A delivery robot's wheels hang on swing arms beside its chassis. This plate holds the outer ends of the pins for the two arms on one side.

Positions are (distance fore or aft of the robot's middle, height above the floor), in mm, the same at both ends:
- Pivot pins at (100, 108) and buffer pins at (133, 108), with 9 mm spigots 2.7 mm long. They must line up with the chassis side, 54.4 mm inboard.
- M8 strut bolts at (138, 262).
- Two upright stays carry the plate, with M5 threads at 89 and heights 152, 187 and 222.
- Each strut's lower pin, 8 mm, could creep sideways. It moves between (164, 130) and (155, 146) and must not come out.
- Worst loads: 1.4 kN vertically at a pivot, 0.8 kN upward at a strut bolt.
- Height available: 83 to 294.
- Wet, salted streets. 600 a year.

The main loads lie in the plate's own plane, so a flat sheet does the job. I choose 3 mm 5052-H32, laser cut: it resists salt and needs no tool. At a pivot the spigot presses with 1,400 N / (9 × 2.7 mm) = 58 MPa, well below yield. The sheet is 0.3 mm thicker than the spigot is long, so a screw in the pin's end clamps the plate.

The four 9 mm holes set the arms' alignment. They are reamed after cutting, in a jig shared with the chassis side. Bolt and screw holes have clearance, 8.4 and 5.5 mm, so they don't fight the pins.

The outline runs from height 95 to 276 and out to 174 at each end. That covers the strut pins over their whole swing, so they need no clips. Between the stays nothing is loaded directly, and a window of 140 × 123 mm with 20 mm corners saves about 0.14 kg. It leaves a 30 mm band below, which ties the two pivots together.

CAD program (CadQuery, mm):

```python
"""Outer plate. Its ends also keep the strut pins in their arms."""

import cadquery as cq

WHEEL_Y = 208
WHEEL_R = 108
ARM_L = 108
PIVOT_Y = WHEEL_Y - ARM_L
PIN_SPIGOT = (9, 2.7)
STOP_U = 33
STRUT_FOOT = (62, 26)
STRUT_HEAD = (38, 154)
SHEET = 3
STAY_Y = 74
STAY_Z = 187
STAY_SCREWS = [(15, v) for v in (-35, 0, 35)]
CLEAR = {3: 3.4, 4: 4.5, 5: 5.5, 6: 6.6, 8: 8.4}


def mirrored(spots):
    return [(s * x, y) for x, y in spots for s in (1, -1)]


def both_sides(corners):
    return [*corners, *[(-x, y) for x, y in corners[::-1]]]


def shifted(spots, by):
    return [(u + by[0], v + by[1]) for u, v in spots]


PIN_SPOTS = [(e * (PIVOT_Y + u), WHEEL_R) for u in (0, STOP_U) for e in (-1, 1)]
HEAD_SPOTS = [(e * (PIVOT_Y + STRUT_HEAD[0]), WHEEL_R + STRUT_HEAD[1]) for e in (-1, 1)]
STAY_SPOTS = mirrored(shifted(STAY_SCREWS, (STAY_Y, STAY_Z)))

(y, z), low, end = HEAD_SPOTS[1], WHEEL_R - 13, PIVOT_Y + STRUT_FOOT[0] + 12

plate = (
    cq.Workplane("XY")
    .polyline(both_sides([(end, low), (end, low + 65), (y + 14, z + 14)]))
    .close()
    .extrude(SHEET)
    .edges("|Z and (not (<Y or >Y))").fillet(30)
    .edges("|Z and <Y").fillet(10)
    .edges("|Z and >Y").fillet(12)
)

window = (
    cq.Workplane("XY")
    .polyline(both_sides([(STAY_Y - 4, low + 30), (STAY_Y - 4, z - 14)]))
    .close()
    .extrude(SHEET)
    .edges("|Z").fillet(20)
)
plate = plate.cut(window)

for d, spots in ((CLEAR[5], STAY_SPOTS), (PIN_SPIGOT[0], PIN_SPOTS), (CLEAR[8], HEAD_SPOTS)):
    plate = plate.faces(">Z").workplane(origin=(0, 0, SHEET)).pushPoints(spots).hole(d)

result = plate
```
